- The link between shoulder and elbow of a robot arm. It should be light and above all stiff, as its sag moves the tool.
- Each end takes a bonded aluminium plug, 80.92 mm across and 24 mm long, with a 90 mm collar that the tube's end meets. The collars are 273 mm apart.
- Beside each end, ten screw heads 7 mm across stand on a 100 mm circle and are tightened with a key along the tube.
- The two plugs must be locked at the same angle, so that the joint axes stay parallel.
- Load: 150 N m bending, 212 in an emergency stop. Twist comes to nearly as much when the upper arm stands upright, the forearm lies level and the base joint swings or stops them.
- Wires pass through the middle.
- Indoors, wiped clean, touched by people.
- 1,500 a year.

Stiffness grows fastest with diameter, so I go nearly as wide as the screws allow. Their heads begin at 93 mm across; the tube is 86 mm. A 60 mm tube with the same 3 mm wall would be three times softer.

Stock is 6061 tube, bored 80 mm. Only the ends are machined, to 81 mm for 25 mm, which gives the plugs a true seat and a thin, even bond. At the 2.5 mm wall left there, 212 N m puts 212,000 / 13,300 mm³ = 16 MPa into the metal in bending, and half as much in twist, so strength isn't the limit. The tube weighs about 0.56 kg.

A 4 mm reamed hole 12 mm from each end takes a dowel into the plug. The two holes are in line, so they set the plugs' angle while the bond cures. Afterwards the bond holds it: 212 N m of twist puts 212,000 / (6,100 mm² × 40.5 mm) = 0.9 MPa into the bond, and a structural epoxy bears over ten. A dowel alone wouldn't hold: it would press on 4 x 2.5 mm of tube wall with about 5 kN, or 500 MPa, and 6061-T6 yields at about 275. Anodising gives a surface that wipes clean.

The part in CadQuery (millimetres):

```python
"""Upper arm tube."""

import cadquery as cq

UPPER_ARM = 425
LARGE_PORT = 70.5  # port face
UPPER_TUBE_D = 86
UPPER_TUBE_BORE = 81
UPPER_TUBE_RAW = 80
ARM_FLANGE_T = 3.5
ARM_COLLAR = 2
PLUG_L = 24
TUBE_PIN, TUBE_PIN_L, TUBE_PIN_AT = 4, 6, 12  # a flush dowel clocks each plug while its bond cures, so that axes 2, 3 and 4 are parallel
UPPER_TUBE_L = UPPER_ARM - 2 * (LARGE_PORT + ARM_FLANGE_T + ARM_COLLAR)

# Both ends are bored for a bonded plug.
tube = (
    cq.Workplane("XY")
    .circle(UPPER_TUBE_D / 2)
    .circle(UPPER_TUBE_RAW / 2)
    .extrude(UPPER_TUBE_L)
    .faces("<Z").workplane(origin=(0, 0, 0)).hole(UPPER_TUBE_BORE, PLUG_L + 1)
    .faces(">Z").workplane(origin=(0, 0, 0)).hole(UPPER_TUBE_BORE, PLUG_L + 1)
    .faces("<Z or >Z").edges().chamfer(0.4)
)

tube_pins = (
    cq.Workplane("YZ", origin=(-UPPER_TUBE_D / 2, 0, 0))
    .pushPoints([(0, TUBE_PIN_AT), (0, UPPER_TUBE_L - TUBE_PIN_AT)])
    .circle(TUBE_PIN / 2)
    .extrude(TUBE_PIN_L)
)

result = tube.cut(tube_pins)
```
